When a breaker pole opens, its arc must leave the moving contact and enter a stack of splitter plates. Design the conductor that leads it there. In the pole, x runs up the panel and y outward from the case back, in mm.

- The open contact ends at (14.1, 29.6).
- Eleven plates occupy x -15 to -3; the nearest to the case back has its underside at y 8.7.
- The case floor is at y 6.8, and the side walls are 15.2 apart.
- The electrical connection is to a flat bimetal face at x 21.1, y 7.5 to 13, 11.5 wide. Above y 13 the bimetal must bend freely.
- A 0.5 mm² sensing wire joins near x 9 and leaves through the floor.
- Duty is a brief arc at up to 4.5 kA, with no continuous load current.

Annual need: 200,000.

The runner carries arc current only briefly, so heat resistance matters more than conductivity. Nickel-plated DC01 steel, 1 mm thick, does the job and draws the arc magnetically. It is an 8 mm wide strip formed on a multi-slide press.

Its peak stands about 2 mm from the end of the open contact, close enough for the arc to transfer. From there one side slopes down to the case floor and runs flat beneath the whole plate stack, ending at x -15. The flat part leaves 0.9 mm to the first plate.

The other side descends to a straight foot that lies flat on the bimetal for brazing. It leans away above y 13, so the bimetal can bend. All bends have a 1 mm inside radius, equal to the sheet thickness. The underside of the long slope gives the sensing wire a place to be welded above its exit.

The model, in CadQuery:

```python
"""Arc runner."""

import cadquery as cq

POLE_SKIN = 1.3
RAIL_DEEP = 5.5
STRAP_T = 2
STRAP_W = 8
LEG_U = 23.3
LEG_FOOT = 7.5
BIMETAL_T = 1.2
BIMETAL_ROOT = (LEG_U - (STRAP_T + BIMETAL_T) / 2, 13)
RUNNER_T = 1
RUNNER_END = -15
RUNNER_U, RUNNER_V = BIMETAL_ROOT[0] - (BIMETAL_T + RUNNER_T) / 2, RAIL_DEEP + POLE_SKIN + RUNNER_T / 2
RUNNER_PATH = [(RUNNER_END, RUNNER_V), (0, RUNNER_V), (14.5, 28.5), (RUNNER_U, BIMETAL_ROOT[1]), (RUNNER_U, LEG_FOOT)]
path = [cq.Vector(*p) for p in RUNNER_PATH]
t = RUNNER_T
r = RUNNER_T
width = STRAP_W


def side(distance):
    """Corners of the sheet's face at a distance to the left of the path."""
    normals = [cq.Vector(0, 0, 1).cross((b - a).normalized()) for a, b in zip(path, path[1:])]
    corners = [
        p + (m + n) * (distance / (1 + m.dot(n)))
        for p, m, n in zip(path[1:-1], normals, normals[1:])
    ]
    return [path[0] + normals[0] * distance, *corners, path[-1] + normals[-1] * distance]


def at(points):
    """Test for edges centred on one of the points."""
    return lambda e: any((e.Center() - p).Length < 1e-3 for p in points)


left, right = side(t / 2), side(-t / 2)
inner_bends = [left[1], right[2], right[3]]
outer_bends = [right[1], left[2], left[3]]

sheet = (
    cq.Workplane("XY", origin=(0, 0, -width / 2))
    .polyline([(p.x, p.y) for p in left + right[::-1]])
    .close()
    .extrude(width)
)
sheet = sheet.edges("|Z").filter(at(inner_bends)).fillet(r)
sheet = sheet.edges("|Z").filter(at(outer_bends)).fillet(r + t)

result = sheet
```
